- Turns a gearmotor's rotation into the leg movement of a walking trainer. Throw: 29 mm.
- Datum: the inner face of the drive's mounting plate, distances inboard along the crank's axis.
- Bearing: bore 40, from -7 to 14 mm, held by a circlip. Its housing ends at 16 mm, with a 60 mm opening.
- Gearmotor shaft: 25 mm across with an 8 × 7 × 40 key, from a shoulder at -14 to 29 mm. It gives 100 N m at peak.
- Two rods with 20 mm bushes share the offset pin. With their flanges they fill 29.7 to 41.2 and 41.5 to 53 mm. A screwed washer keeps them on.
- The outer rod pulls or pushes with up to 6.8 kN at 48 mm.
- A home switch with 4 mm range looks at the crank from 49 mm off the axis.
- Endless slow rotation, both ways, 600 pieces a year.

The pin stands out on one side only, so its root decides the design. The outer rod acts 18.6 mm from the web: 6.8 kN × 18.6 mm / 785 mm³ = 161 MPa. A pressed-in pin would have to hold that load in 12 mm of web, with about 380 MPa of edge pressure reversing every turn. I make web, hub and pin in one piece of quenched and tempered 42CrMo4, with a 1.2 mm fillet at the root.

It is roughed on the mill. Journal and bore are then turned in one chucking, so they run true to each other, and the pin is turned in eccentric jaws.

The journal is 40.01 mm for a press fit. A 46 mm collar sets the bearing's place and passes through the housing's opening. The keyway lies opposite the pin, away from the 6.5 mm of web between bore and pin. The web's end has an 18 mm radius and so passes the switch at 2 mm.

The part in OpenSCAD (millimetres):

```openscad
// Crank. Web, hub and pin in one piece; z = 0 is the web's face at the pin, 29.4 mm inboard of the brief's datum, and z runs outboard, towards the gearmotor.
//
// The pin carries two rods: the coupler next to the web, and the knee link, the brief's outer rod, beyond it.

$fn = 180;
eps = 0.01;

LEAD_IN = 0.5;
BLIND_M5 = [5, 11, 4.2, 15];
CLIP_GROOVE = [37.5, 1.85];  // DIN 471: across and wide
THROW = 29;
DRIVE_X = 288;
DRIVE_T = 10;
PILOT_L = 3;
GEARBOX_X = DRIVE_X + DRIVE_T;
OUTPUT_D = 25;
KEY = [40, 8, 7];
KEYWAY = 3.3;
CRANK_T = 12;
CRANK_HUB = 24;
CRANK_EYE = 18;
CRANK_BEARING = [40, 68, 21];
CRANK_BEARING_X = GEARBOX_X - PILOT_L - CRANK_BEARING[2];
JOURNAL_D = CRANK_BEARING[0] + 0.01;  // k5
CRANK_COLLAR_D = 46;
PIN_FILLET = 1.2;
SHAFT_FILLET = 0.8;
LARGE_PIN_D = 20;
BUSH_WALL = 1.5;  // dry bushes to ISO 3547, wall and flange
PIN_PLAY = 0.04;
END_PLAY = 0.3;
LINK_T = 10;
LINK_X = 235;
ROD_PITCH = LINK_T + BUSH_WALL + END_PLAY;  // link and coupler lie side by side, close to the crank's web
CRANK_X = LINK_X + 2 * ROD_PITCH;
CRANK_PIN_L = 2 * ROD_PITCH + END_PLAY;
JOURNAL = [CRANK_BEARING_X - CRANK_X, CRANK_BEARING_X - CRANK_X + CRANK_BEARING[2]];
CRANK_L = JOURNAL[1] + 6;

pin = LARGE_PIN_D - PIN_PLAY;

// A round shaft that stands on a face, with a fillet at its root and a chamfer at its end.
module shaft(diameter, length, root, edge) {
    r = diameter / 2;
    steps = 16;
    rotate_extrude()
        polygon(concat(
            [[0, -eps], [r + root, -eps]],
            [for (i = [0:steps])
                let (a = 270 - 90 * i / steps)
                [r + root + root * cos(a), root + root * sin(a)]],
            [[r, length - edge], [r - edge, length], [0, length]]
        ));
}

// A blind thread with the drilled hole and its point below it, from z = 0 upward.
module tapped(thread, depth, core, drilled) {
    rotate_extrude()
        polygon([
            [0, -eps], [thread / 2, -eps], [thread / 2, depth],
            [core / 2, depth], [core / 2, drilled], [0, drilled + 0.3 * core]
        ]);
}

// A through hole that is reamed to H7, with a lead-in at the top.
module seat(diameter, depth) {
    r = diameter / 2;
    rotate_extrude()
        polygon([
            [0, -eps], [r, -eps], [r, depth - LEAD_IN],
            [r + LEAD_IN + eps, depth + eps], [0, depth + eps]
        ]);
}

// A circlip's groove, from z = 0 upward.
module clip_groove(shaft_d, across, wide) {
    difference() {
        cylinder(d = shaft_d + 1, h = wide);
        translate([0, 0, -eps])
            cylinder(d = across, h = wide + 2 * eps);
    }
}

difference() {
    union() {
        linear_extrude(CRANK_T)
            hull() {
                circle(CRANK_HUB);
                translate([THROW, 0])
                    circle(CRANK_EYE);
            }
        cylinder(d = CRANK_COLLAR_D, h = JOURNAL[0]);
        translate([0, 0, JOURNAL[0]])
            shaft(JOURNAL_D, CRANK_L - JOURNAL[0], SHAFT_FILLET, 2 * LEAD_IN);
        translate([THROW, 0, 0])
            mirror([0, 0, 1])
                shaft(pin, CRANK_PIN_L, PIN_FILLET, 2 * LEAD_IN);
    }
    translate([0, 0, JOURNAL[1]])
        clip_groove(CRANK_BEARING[0], CLIP_GROOVE[0], CLIP_GROOVE[1]);
    seat(OUTPUT_D, CRANK_L);
    // DIN 6885 keyway
    translate([-(OUTPUT_D / 2 + KEYWAY), -KEY[1] / 2, -eps])
        cube([OUTPUT_D / 2 + KEYWAY, KEY[1], CRANK_L + 2 * eps]);
    translate([THROW, 0, -CRANK_PIN_L])
        tapped(BLIND_M5[0], BLIND_M5[1], BLIND_M5[2], BLIND_M5[3]);
}
```
